Between a robot arm's foot and the upright under it goes an adapter, 300 a year. The foot is 160 mm square with 38 mm corner radii and lies flat on top; measured from its centre, its four M12 bolts stand on a 122 mm square and reach 30 mm below its face, and its two seats for 6 mm pins, which need 6 mm of pin, are a round hole at (−54, 71) and a slot at (71, −54) that points to it. The upright is a 6063-T6 aluminium octagon 138 mm across its flats, which face the foot's sides and corners, sawn to suit, with four M8 threads 18 mm deep on a 96 mm circle at 45° to the foot's sides, and the joint must carry 550 N m of tipping and 520 N m of twist in splashing water.

The foot covers the whole top, so everything that holds the plate down has to lie under its surface. The four M8 screws are therefore countersunk, with their heads 0.3 mm deep.

It is milled from 6061-T6 plate, to the foot's own outline. The 20 mm thickness gives the M12 bolts 20 mm of thread in aluminium. Tipping along a diagonal loads one of them most, with only 550 N m / 172.5 mm = 3.2 kN. The bolts come out 10 mm below the plate, beside the upright and 11 mm clear of it.

With M8 × 35 screws, 15.3 mm reaches into the upright's 18 mm threads, so they can't bottom. They stand closer in than the M12 bolts and bear more: tipping pulls one with up to 550 N m / 96 mm = 5.7 kN. They hold the twist by friction, which at a coefficient of 0.15 takes 520 N m / (4 × 48 mm × 0.15) = 18 kN of preload in each. Class 8.8 countersunk screws give only about 14 kN, so these must be class 10.9, tightened to 20 kN, with plate and upright free of grease where they meet. The pin holes are reamed 10 mm deep: a 16 mm pin pressed in leaves the 6 mm that the foot needs.

The part in CadQuery (millimetres):

```python
"""Stand plate."""

import math
import cadquery as cq

SUNK = 0.3  # countersunk heads lie this far under the surface
POINT = 140
CLEARANCE = 9

FOOT_W = 160
FOOT_R = 38
BOLT_SQUARE = 122
BASE_DOWELS = ((-54, 71), (71, -54))
STAND_T = 20

# reamed hole, with its drilled floor and point
dowel_d, dowel_depth = 6, 10
drill_d, drilled = dowel_d - 0.2, dowel_depth + 0.8
point = drill_d / 2 / math.tan(math.radians(POINT / 2))
dowel_hole = (
    cq.Workplane("XZ")
    .polyline([
        (0, 0.5),
        (dowel_d / 2, 0.5),
        (dowel_d / 2, -dowel_depth),
        (drill_d / 2, -dowel_depth),
        (drill_d / 2, -drilled),
        (0, -drilled - point),
    ])
    .close()
    .revolve(360, (0, 0), (0, 1))
)

plate = (
    cq.Workplane("XY")
    .rect(FOOT_W, FOOT_W)
    .extrude(-STAND_T)
    .edges("|Z")
    .fillet(FOOT_R)
    # tapped M12
    .faces(">Z")
    .workplane(origin=(0, 0, 0))
    .rarray(BOLT_SQUARE, BOLT_SQUARE, 2, 2)
    .hole(12)
    # countersunk M8 column screws
    .faces(">Z")
    .workplane(origin=(0, 0, 0))
    .polarArray(96 / 2, 45, 360, 4)
    .cskHole(CLEARANCE, 2.24 * 8 + 2 * SUNK, 90)
)

for x, y in BASE_DOWELS:
    plate = plate.cut(dowel_hole.translate((x, y, 0)))

result = plate
```
